Two of these run fore and aft under a spraying drone and keep it upright on the ground, so 3,000 are needed a year. Each is held in two moulded tees of 16.2 mm bore and 38 mm length, centred 81 mm either side of the middle, and gets a cap on each end. The aircraft weighs 252 N loaded, its centre of mass may be 400 mm above the ground, and when it lands nose first one end takes half the weight; mud, water and chemical are everyday company.

Length is what stops the aircraft from pitching over. At 766 mm each end stands 383 mm from the middle, so with the mass 400 mm up it would have to tilt by about 44 degrees.

That length also makes a lever. From the edge of a tee to the end is 283 mm, and half the weight, 126 N, bends the tube there with 36 N m. A 16 mm tube with a 0.8 mm wall has a section modulus of 138 mm³, so it sees about 260 MPa. That is close to the yield point of 6061, so I use 7075, which has nearly twice the strength.

The tube is simply sawn to length and anodised. It has no holes: the tees and caps are bonded on, so nothing weakens the section where it bends most.

CAD program (build123d, mm):

```python
"""Skid."""

from build123d import *

SKID_D = 16
SKID_T = 0.8
SKID_L = 766
ADD = Mode.ADD
CUT = Mode.SUBTRACT
STANDING = (Align.CENTER, Align.CENTER, Align.MIN)


def disc(d, z0, z1, at=((0, 0),), mode=ADD):
    with Locations(*[(x, y, z0) for x, y in at]):
        Cylinder(d / 2, z1 - z0, align=STANDING, mode=mode)


def both(a):
    return -a, a


def tube(d, wall, z0, z1):
    disc(d, z0, z1)
    disc(d - 2 * wall, z0, z1, mode=CUT)


with BuildPart() as skid:
    tube(SKID_D, SKID_T, *both(SKID_L / 2))

result = skid.part
```
